This part swings under a servo and carries the rest of a robot's leg. Datum: the servo's middle; x runs outward along its axis, which rises 40°, and z is square to x, upward.

At x = 30.6 mm is the driving face, with an 8 mm pilot and M2.5 screws on a 22 mm circle. A metal hub lies on it: 27 mm round and 5 thick, with two 11 mm bosses, 8.4 thick, 21 mm out and 38° to each side of straight down. At x = −30.5 is a 19 mm pivot flange with four M2.5 threads on a 14 mm circle; its screws run in brass sleeves, 4 mm across and 5 long, pressed into this part. The servo's holder sweeps a radius of 28.2 mm between x = −36 and 21.5.

The leg's fork bears at x = 44 with a 40 × 20 × 11 mm tongue at z = −35.5, and M4 screws at z = −18 and −53. The foot pushes up with 66 N, 240 mm out from the servo's middle, measured level; the servo stalls at 10 N m. After a power cut the robot sits down on this part, about 100 N on a 30 × 36 × 8 mm foam pad that must lie level. 18 a year.

The yoke has to pass below the servo's holder and join two faces 61 mm apart. The foot's 16 N m bends it and the servo twists it, so I make the underside a closed tub with 2.5 mm walls, which thin to 2 mm in the floor and behind the tongue's socket. PA12 from the powder bed gives that hollow shape in one piece. Two 12 mm holes in its deck let the powder out.

The deck lies at z = −29, just outside the holder's 28.2 mm sweep. Walls rise from it to the pivot and the driving face, with 3 mm radii at their roots. The metal hub gets a pocket with 0.25 mm of play for epoxy, so the servo's torque enters over a wide outline. The upper M4 insert's hole breaks 0.6 mm into this pocket, so a greased screw, flush with the insert's inner end, must close the insert until the epoxy has set. The grease is then cleaned out of the thread, because the fork's screw takes thread locker. A slot lets the pilot in as the yoke comes on from below.

In front, a socket 11.5 mm deep takes the fork's tongue, with inserts for the M4 screws and holes for two M3 cross screws. The sole is cut at 40° to the axis, so it lies level, with a 2 mm deep seat for the pad. A rib beside it slides over a step's edge.

The part in CadQuery (millimetres):

```python
"""Roll yoke."""

from math import acos, atan2, cos, hypot, radians, sin, tan
import cadquery as cq

ROLL_RISE = 40  # slope of the roll axis
ROLL_ABOVE, ROLL_BACK = 32, 98  # middle of the servo from the axis in the leg's fork, where the fork's and tongue's places are counted from too
CRANK_R, PIN_ANGLE = 21, 38
SERVO_H = 44
HORN_PCD = 22
HORN_FACE = SERVO_H / 2 + 2.6
PILOT_D, PILOT_H = 8, 1.5
CLEAR = {2.5: 2.9, 3: 3.4, 4: 4.5}
INSERT_L = {2.5: 4, 3: 6, 4: 8}
SLEEVE_D = 4
HORN_BORE, M3_BORE = 5.3, 6.3  # counterbores for M2.5 and M3 heads
LEAD_IN = 0.4
PRINT_PLAY = 0.25
HORN_JOURNAL_H = 6
DRIVE_FACE = HORN_FACE + HORN_JOURNAL_H
PIVOT_FACE = 30.5
PIVOT_PCD = 14
FORK_HALF = 33
FORK_GRIP = 5
FORK_BASE = 54
FORK_TOP, FORK_BOTTOM = 22, -28
FORK_BOLTS = (14, -21)
TONGUE_L, TONGUE_W, TONGUE_H, TONGUE_Z, TONGUE_SCREW = 11, 40, 20, -3.5, 5
YOKE_HALF, YOKE_HUB, YOKE_BOSS = 27, 15, 24
YOKE_REAR, YOKE_BAR, YOKE_WALLS = -54, -29, (-37.5, 40)  # from the middle of the roll servo; the rear wall ends, and the front wall
TUB_HEEL, TUB_SOLE, TUB_WALL, TUB_BEVEL = 11, 38, 2.5, 5  # the sole lies level when the leg stands upright
SKID_W, SKID_H, SKID_RAMP = 14, 2, 6  # the rib under the yoke, which slides over a step's edge
PAD = (30, 36, 5)
PAD_SEAT = 2
TUB_VENTS, TUB_VENT_D = (-14, 6), 12  # a deck closes the tub; powder leaves by its holes
YOKE_ROOT = 3
YOKE_FRONT, YOKE_BOTTOM = ROLL_BACK - FORK_BASE, FORK_BOTTOM - ROLL_ABOVE
YOKE_SEAT = FORK_HALF - 4  # under the heads of the cross screws
CRANK_HUB_D, CRANK_EAR = 27, 5.5
DRIVE_HUB_T = FORK_HALF - HORN_FACE
PINS = [(CRANK_R * cos(radians(PIN_ANGLE)), s * CRANK_R * sin(radians(PIN_ANGLE))) for s in (1, -1)]
CRANK_OUTLINE = [(*PINS[1], CRANK_EAR), (*PINS[0], CRANK_EAR), (0, 0, CRANK_HUB_D / 2)]


def belt(plane, *rounds):
    """The outline of a band drawn tight round circles (x, y, r), given anticlockwise."""
    runs = []
    for (ax, ay, ar), (bx, by, br) in zip(rounds, rounds[1:] + rounds[:1]):
        angle = atan2(by - ay, bx - ax) - acos((ar - br) / hypot(bx - ax, by - ay))
        out = cq.Vector(cos(angle), sin(angle))
        runs.append((cq.Vector(ax, ay) + out * ar, cq.Vector(bx, by) + out * br))
    band = cq.Workplane(plane).moveTo(runs[0][0].x, runs[0][0].y)
    for (_, b), (c, _) in zip(runs, runs[1:] + runs[:1]):
        band = band.lineTo(b.x, b.y)
        if (b - c).Length > 1e-6:
            band = band.tangentArcPoint((c.x, c.y), relative=False)
    return band.close()


def profile(half, *points):
    """A plate with an outline in x and z, half to each side of y = 0."""
    return cq.Workplane("XZ", origin=(0, half, 0)).polyline(points).close().extrude(2 * half)


def block(xs, ys, zs):
    size = [abs(b - a) for a, b in (xs, ys, zs)]
    return cq.Workplane().box(*size, centered=False).translate((min(xs), min(ys), min(zs)))


def bore(at, way, *steps):
    """A stepped hole from a point along a direction: (diameter, depth from that point), ..."""
    plane = cq.Plane(origin=at, normal=way)
    hole = cq.Workplane(plane)
    for d, depth in steps:
        hole = hole.union(cq.Workplane(plane).circle(d / 2).extrude(depth))
    return hole


def cove(x, z, r, half):
    """Fills the inside corner between a floor at z and a wall at x, half to each side of y = 0; r is negative if the floor lies toward -x."""
    return block((x, x + r), (-half, half), (z, z + abs(r))).cut(
        bore((x + r, -half, z + abs(r)), (0, 1, 0), (2 * abs(r), 2 * half)))


def insert_hole(at, way, d):
    """For a heat-set insert, with room for the screw's tip."""
    return bore(at, way, (d + 1, INSERT_L[d] + 1))


def horn_seat(at, way, across, clock, depth, slot):
    """What is cut from a cheek that lies on a horn or idler at a point and is depth thick along way:
    four counterbored holes for sleeves, the pilot's seat, and the slot by which the pilot comes in."""
    face = cq.Plane(origin=at, xDir=across, normal=way)
    seat_h = PILOT_H + 0.2
    lead_in = [(slot - 2, PILOT_D / 2 + 0.1), (slot + 2, PILOT_D / 2 + 1.5),
               (slot + 2, -PILOT_D / 2 - 1.5), (slot - 2, -PILOT_D / 2 - 0.1)]
    return (
        cq.Workplane(face).polarArray(HORN_PCD / 2, clock, 360, 4).circle(SLEEVE_D / 2).extrude(depth)
        .union(cq.Workplane(face).circle(PILOT_D / 2 - 0.5).extrude(depth))
        .union(cq.Workplane(face).workplane(offset=FORK_GRIP)
               .polarArray(HORN_PCD / 2, clock, 360, 4).circle(HORN_BORE / 2).extrude(depth - FORK_GRIP))
        .union(cq.Workplane(face).circle(PILOT_D / 2 + 0.1).extrude(seat_h))
        .union(cq.Workplane(face).center(slot / 2 + 1, 0).rect(slot + 2, PILOT_D + 0.2).extrude(seat_h))
        .union(cq.Workplane(face).polyline(lead_in).close().extrude(seat_h))
    )


def pivot_seat(at, way, across, depth):
    """What is cut behind a pivot's flange: four holes for sleeves, and one recess for the screws' heads."""
    face = cq.Plane(origin=at, xDir=across, normal=way)
    return (
        cq.Workplane(face).polarArray(PIVOT_PCD / 2, 45, 360, 4).circle(SLEEVE_D / 2).extrude(FORK_GRIP)
        .union(cq.Workplane(face).workplane(offset=FORK_GRIP)
               .circle((PIVOT_PCD + HORN_BORE) / 2).extrude(depth - FORK_GRIP))
    )


def hub_blank(plane, play=0):
    """The drive hub's plate and two bosses, or with play the pocket that it is bedded in."""
    plate = belt(plane, *[(x, y, r + play) for x, y, r in CRANK_OUTLINE]).extrude(FORK_GRIP)
    return plate.union(cq.Workplane(plane).pushPoints(PINS).circle(CRANK_EAR + play).extrude(DRIVE_HUB_T + play))


RISE_COS, RISE_SIN = cos(radians(ROLL_RISE)), sin(radians(ROLL_RISE))
SOLE = cq.Plane(
    origin=(YOKE_REAR + TUB_SOLE / 2 * RISE_COS, 0, YOKE_BAR - TUB_HEEL - TUB_SOLE / 2 * RISE_SIN),
    xDir=(RISE_COS, 0, -RISE_SIN),
    normal=(RISE_SIN, 0, RISE_COS),
)  # in the yoke: the middle of its sole, z up
YOKE_KEEL = (YOKE_REAR + TUB_SOLE * RISE_COS, YOKE_BAR - TUB_HEEL - TUB_SOLE * RISE_SIN)


def yoke_tub(inset, front):
    """The yoke's bevelled underside, or with an inset the room in it."""
    rear, top, (x, keel) = YOKE_REAR + inset, YOKE_BAR - inset, YOKE_KEEL
    sole = (inset + PAD_SEAT) / cos(radians(ROLL_RISE)) if inset else 0  # the wall is thicker over the pad's seat
    heel, toe = YOKE_BAR - TUB_HEEL + sole - inset * tan(radians(ROLL_RISE)), x + (sole - inset) / tan(radians(ROLL_RISE))
    return (
        profile(YOKE_HALF - inset,
                (rear, top), (rear, heel), (toe, keel + inset), (front, YOKE_BOTTOM + inset), (front, top))
        .edges().filter(lambda e: abs(e.Center().y) > 1 and e.Center().z < YOKE_BAR - 18)
        .chamfer(TUB_BEVEL - inset / 2)
    )


def make_roll_yoke():
    """Passes under the roll servo from its pivot to its driving face, and carries the leg's fork. The rear wall is a box, open to the tub."""
    tongue, top = TONGUE_Z - ROLL_ABOVE, FORK_TOP - ROLL_ABOVE - 1
    (rear, front), face = YOKE_WALLS, DRIVE_FACE + PRINT_PLAY
    wall = belt(
        cq.Plane.named("YZ", origin=(YOKE_REAR, 0, 0)),
        (0, 0, YOKE_HUB), (-YOKE_HALF, YOKE_BAR, 0), (YOKE_HALF, YOKE_BAR, 0),
    ).extrude(front - YOKE_REAR)
    fork = (
        cq.Workplane("XY", origin=(0, 0, YOKE_BOTTOM))
        .polyline([(HORN_FACE, -YOKE_HALF), (YOKE_FRONT, -FORK_HALF), (YOKE_FRONT, FORK_HALF), (HORN_FACE, YOKE_HALF)])
        .close().extrude(top - YOKE_BOTTOM)
    )
    x, keel = YOKE_KEEL
    skid = profile(SKID_W / 2,
                   (x, keel), (x + SKID_RAMP, keel - SKID_H), (HORN_FACE - SKID_RAMP, YOKE_BOTTOM - SKID_H),
                   (HORN_FACE, YOKE_BOTTOM + 1), (x, keel + 1))
    yoke = yoke_tub(0, HORN_FACE).union(wall).union(fork).union(skid)

    yoke = yoke.cut(block((rear, face), (-FORK_HALF, FORK_HALF), (YOKE_BAR, YOKE_HUB)))
    yoke = yoke.union(cove(rear, YOKE_BAR, YOKE_ROOT, YOKE_HALF).intersect(wall))
    yoke = yoke.union(cove(face, YOKE_BAR, -YOKE_ROOT, YOKE_HALF))

    yoke = yoke.cut(yoke_tub(TUB_WALL, YOKE_FRONT - TONGUE_L - TUB_WALL))
    yoke = yoke.cut(
        cq.Workplane("YZ", origin=(YOKE_REAR + TUB_WALL, 0, 0))
        .polyline([(YOKE_HALF - TUB_WALL, YOKE_BAR - TUB_WALL), (YOKE_HUB - TUB_WALL, 0),
                   (-YOKE_HUB + TUB_WALL, 0), (-YOKE_HALF + TUB_WALL, YOKE_BAR - TUB_WALL)])
        .close().extrude(rear - YOKE_REAR - 2 * TUB_WALL)
    )
    yoke = yoke.union(
        cq.Workplane("YZ", origin=(YOKE_REAR, 0, 0))
        .circle(YOKE_BOSS / 2).extrude(-YOKE_REAR - PIVOT_FACE)
        .faces(">X").edges().chamfer(2 * LEAD_IN)
    )

    for vent in TUB_VENTS:
        yoke = yoke.cut(bore((vent, 0, YOKE_BAR), (0, 0, -1), (TUB_VENT_D, TUB_WALL)))
    pad = cq.Sketch().rect(*(size + PRINT_PLAY * 2 for size in PAD[:2])).vertices().fillet(PAD[2])
    yoke = yoke.cut(cq.Workplane(SOLE).placeSketch(pad).extrude(PAD_SEAT))

    yoke = yoke.cut(hub_blank(cq.Plane(origin=(DRIVE_FACE, 0, 0), xDir=(0, 0, -1), normal=(1, 0, 0)), PRINT_PLAY))
    yoke = yoke.cut(horn_seat((DRIVE_FACE, 0, 0), (1, 0, 0), (0, 0, 1), 45, YOKE_FRONT - DRIVE_FACE, YOKE_HUB))
    yoke = yoke.cut(pivot_seat((-PIVOT_FACE, 0, 0), (-1, 0, 0), (0, 0, 1), -YOKE_REAR - PIVOT_FACE))

    yoke = yoke.cut(
        cq.Workplane(origin=(YOKE_FRONT, 0, tongue))
        .box(2 * TONGUE_L + 1, TONGUE_W + 2 * PRINT_PLAY, TONGUE_H + 2 * PRINT_PLAY)
    )
    for z in FORK_BOLTS:
        yoke = yoke.cut(insert_hole((YOKE_FRONT, 0, z - ROLL_ABOVE), (-1, 0, 0), 4))
    for s in (1, -1):
        yoke = yoke.cut(bore((YOKE_FRONT - TONGUE_SCREW, s * FORK_HALF, tongue), (0, -s, 0),
                             (M3_BORE, FORK_HALF - YOKE_SEAT), (CLEAR[3], 14)))
    return yoke


result = make_roll_yoke()
```
